Between a motor's worm and the wheels and brushes of a floor robot stands a short vertical shaft, turning at about 400 rpm in grease. Heights are in mm from the floor of its lower bearing, a blind hole 2.2 across and 2.4 deep. A nylon worm wheel with its pinion, bored 1.97, sits from 2.6 to 9.65. The upper bearing is a 2.7 hole from 10.1 to 11.6, in a cover that is lowered over the shaft once that wheel is on. A nylon pulley, also bored 1.97, follows from 11.8 to 17. Each of the two bores opens at 45° to 2.57 across at its end toward the cover. Both must turn with the shaft and keep their heights. At stall the pinion pushes sideways with 10 N at 4.6, and the worm with 5.5 N at 8.15; the pulley takes about 3 mN m, and its belt, a 1.5 mm polyurethane cord stretched by 5%, pulls it sideways at 15.1. 100,000 a year.

The two gears go on from opposite ends, with the cover between them, so the shaft wants a thicker middle. It is 2 mm at both ends and 3 mm between 9.55 and 11.7 mm from its foot. That step is the upper journal, and its two shoulders of 0.5 mm are the stops that set the gears' heights, without rings or spacers. A journal of 2.5 mm would suit the cover's 2.7 mm hole but fail at this: the gears' bores open to 2.57 mm, so it would miss their flat faces by 0.035 mm all round, and its edges would wedge into the nylon. At 3 mm it overlaps those faces by 0.215 mm all round. The cover's designer is asked to widen the hole to 3.2 mm, which keeps the play of 0.2 mm.

Bending is small. Added at the pinion, the two gear forces give (10 × 3.35 × 6.25 + 5.5 × 2.7 × 3.35)/9.6 = 27 N mm, which on a 2 mm section is 34 MPa. The belt's two strands, at a modulus of about 30 MPa, pull with 2 × 1.77 × 0.05 × 30 = 5.3 N beyond the upper bearing, which moves the peak to the worm. There all three forces make at most (10 × 3.35 × 2.7 + 5.5 × 6.9 × 2.7 + 5.3 × 4.25 × 6.9)/9.6 = 36 N mm and 46 MPa, still little for steel.

C10C wire can be headed, which upsets the journal without cutting; at this volume that beats turning. A fine knurl on both seats then grips the nylon. Ends are broken by 0.3 mm to lead the gears on. The shaft is 16.9 mm long and ends flush with the pulley.

The model, in OpenSCAD:

```openscad
// Lay shaft, from its foot at z = 0 upward. The foot is drawn 0.1 above the floor of the lower bearing.
//
// GEAR_Z and the like are heights above the ground under the robot, where that bearing's floor lies at 29.9.
// The knurls are drawn plain, at the diameter over their crests.

$fn = 96;

THIN = 1.5;  // inner mouldings
WELL_Z = 29;
LAY_D = 2;
LAY_JOURNAL_D = 3;  // its shoulders stop the gears, whose bores open to 2.57; runs in a 3.2 hole
GEAR_W = 3;
GEARBOX_Z = WELL_Z + THIN;
GEAR_Z = 32.5;
COVER_Z = 40;
BELT_Z = 45;
PULLEY_H = 3.8;
PULLEY_Z = BELT_Z - PULLEY_H / 2;
MOTOR_FLATS = 15.1;
MOTOR_Z = GEARBOX_Z + MOTOR_FLATS / 2;

// A section of (radius, height) points, revolved about z.
module turned(points) {
    rotate_extrude() polygon(points);
}

WORM_WHEEL_Z = MOTOR_Z - GEAR_W / 2 - GEAR_Z;  // over the pinion's foot
PULLEY_GEAR_Z = COVER_Z + THIN + 0.2;
LAY_Z = WELL_Z + 1;
LAY_L = PULLEY_Z + PULLEY_H - LAY_Z;
LAY_STEPS = [
    [LAY_D, GEAR_Z + WORM_WHEEL_Z + GEAR_W - LAY_Z],
    [LAY_JOURNAL_D, PULLEY_GEAR_Z - LAY_Z],
    [LAY_D, LAY_L],
];

// Steps are (diameter, end height); both ends of the shaft are chamfered by 0.3.
function shaft_section(steps) =
    let (
        last = len(steps) - 1,
        r0 = steps[0][0] / 2,
        r1 = steps[last][0] / 2,
        length = steps[last][1]
    )
    [
        [0, 0], [r0 - 0.3, 0], [r0, 0.3],
        for (i = [0:last - 1]) each [
            [steps[i][0] / 2, steps[i][1]],
            [steps[i + 1][0] / 2, steps[i][1]],
        ],
        [r1, length - 0.3], [r1 - 0.3, length], [0, length],
    ];

turned(shaft_section(LAY_STEPS));
```
